A robot arm stands on a steel tube, 355.6 mm outside and 339.6 mm inside, whose lower end rests on a concrete floor. This part ties the tube to the floor from within; nothing may show outside the tube. Taking the floor and the tube's axis as datum, eight M20 anchors stand evenly on a 280 mm circle, with 37 mm washers under their nuts. In the worst start the arm puts an overturning moment of 5.7 kN m and a twist of 2.45 kN m on the joint, in either direction. The room is dusty and is sometimes washed down. We need 1,000 a year.

The overturning moment pulls hardest on one anchor: 4 × 5,700 / (8 × 0.28) = 10 kN. That force acts 30 mm inside the tube wall, so the part is a flat ring in bending.

I cut it from S235 plate, which welds readily to the tube, and paint it after welding. At the wall each anchor has about 133 mm of ring to carry it. At 20 mm thick the stress is about 34 MPa; 10 mm would hold too, but would bend eight times as far and let the arm sway.

The outside is 338.6 mm, which leaves 0.5 mm all round in a tube of exactly 339.6 mm. Tube as it is sold may vary by 1% outside, or 3.6 mm either way, and the inside goes with it, so this one size would be 2.6 mm too wide for the narrowest tube. Before a batch is cut, its tubes are therefore measured inside at the lower end, and the narrowest reading goes into the program, which makes the ring's outside 1 mm less. Tubes more than 2 mm wider than that get a larger ring, so that in a round tube the weld bridges 1.5 mm at most. Outside the washers 11 mm of ring stay free for a weld on the upper face, or about 9 mm in the narrowest tube. The holes are 22 mm, giving each anchor 1 mm either way. A 210 mm hole in the middle saves 5.4 kg and still leaves 24 mm of steel inside each anchor hole.

CAD program (build123d, mm):

```python
"""Pedestal foot."""

import math
from build123d import *

def ring(pcd, count, start=0.0, centre=(0, 0)):
    """Places on a bolt circle."""
    return [polar(pcd / 2, start + 360 * k / count, centre) for k in range(count)]


def polar(radius, angle, centre=(0, 0)):
    return centre[0] + radius * math.cos(math.radians(angle)), centre[1] + radius * math.sin(math.radians(angle))


COLUMN_D, COLUMN_WALL = 355.6, 8
COLUMN_BORE = COLUMN_D - 2 * COLUMN_WALL  # nominal: put in the narrowest reading of each batch of tubes
FOOT_PLAY = 1  # on the diameter
FOOT_RING_T, FOOT_RING_HOLE, ANCHORS = 20, 210, ring(280, 8)  # for M20 anchors


def pierced(spots, d, thickness):
    """Holes through a flat piece."""
    with Locations(*[(u, v, thickness) for u, v in spots]):
        Hole(d / 2, thickness)


with BuildPart() as foot:
    with BuildSketch():
        Circle((COLUMN_BORE - FOOT_PLAY) / 2)
        Circle(FOOT_RING_HOLE / 2, mode=Mode.SUBTRACT)
    extrude(amount=FOOT_RING_T)
    pierced(ANCHORS, 22, FOOT_RING_T)

result = foot.part
```
